- Carries 3 A at 28 V from a dock's sprung pin into a mower, several times a day, in rain and wet grass.
- Datum: centre of an M3 stud that passes up through the body's floor, on the floor's underside; x forward, z up.
- The pin arrives from the front and should meet the contact at x 16 mm, z 12 mm. It may be 10 mm off sideways and 4 mm in height, and it presses with up to 10 N.
- The body's front wall rises behind that point, at x 14 to 15 mm. A flange overhangs at z 28 mm.
- The twin contact's stud is 44 mm to the side; keep at least 10 mm of air between the two.
- 40,000 a year, two per mower.

An angle does the job: a foot under the floor and an upright in front of the wall. I blank it from 1 mm phosphor bronze, which conducts, springs and resists the wet, and nickel plate it after bending.

The upright is 28 mm wide, so a pin 10 mm off still lands 4 mm from the edge, and the twin stays 16 mm away. It reaches z 23, clear of the flange. The flat begins at z 2, well below the lowest pin.

With the pin at its highest, 10 N × 16.5 mm = 165 N·mm at the foot, on a section of 28 × 1 mm, gives 35 MPa, which the bronze springs back from. The push presses the front of the foot up against the floor, so the stud is not left to hold it alone.

The bend has a 2 mm inside radius and runs across the grain, against cracking. The stud is clinched into a 3 mm hole. All four free corners are rounded to 2 mm.

The model, in build123d:

```python
"""Charging contact."""

from build123d import *

CONTACT_THICK = 1
CONTACT_W, CONTACT_BACK, CONTACT_REACH, CONTACT_HIGH, CONTACT_BEND = 28, 8, 15.2, 23, 2  # from its stud; the dock's plug presses on the upright
CONTACT_CORNER, CONTACT_HOLE = 2, 3  # for an M3 clinch stud

t, r = CONTACT_THICK, CONTACT_BEND
with BuildPart() as contact:
    with BuildSketch(Plane.XZ) as side:
        Polygon((-CONTACT_BACK, -t), (CONTACT_REACH + t, -t), (CONTACT_REACH + t, CONTACT_HIGH), (CONTACT_REACH, CONTACT_HIGH), (CONTACT_REACH, 0), (-CONTACT_BACK, 0), align=None)
        fillet(side.vertices().sort_by_distance((CONTACT_REACH, 0))[0], r)
        fillet(side.vertices().sort_by_distance((CONTACT_REACH + 2 * t, -2 * t))[0], r + t)
    extrude(amount=CONTACT_W / 2, both=True)
    fillet([e for e in contact.edges() if abs(e.length - t) < 1e-6], CONTACT_CORNER)
    Hole(CONTACT_HOLE / 2)

result = contact.part
```
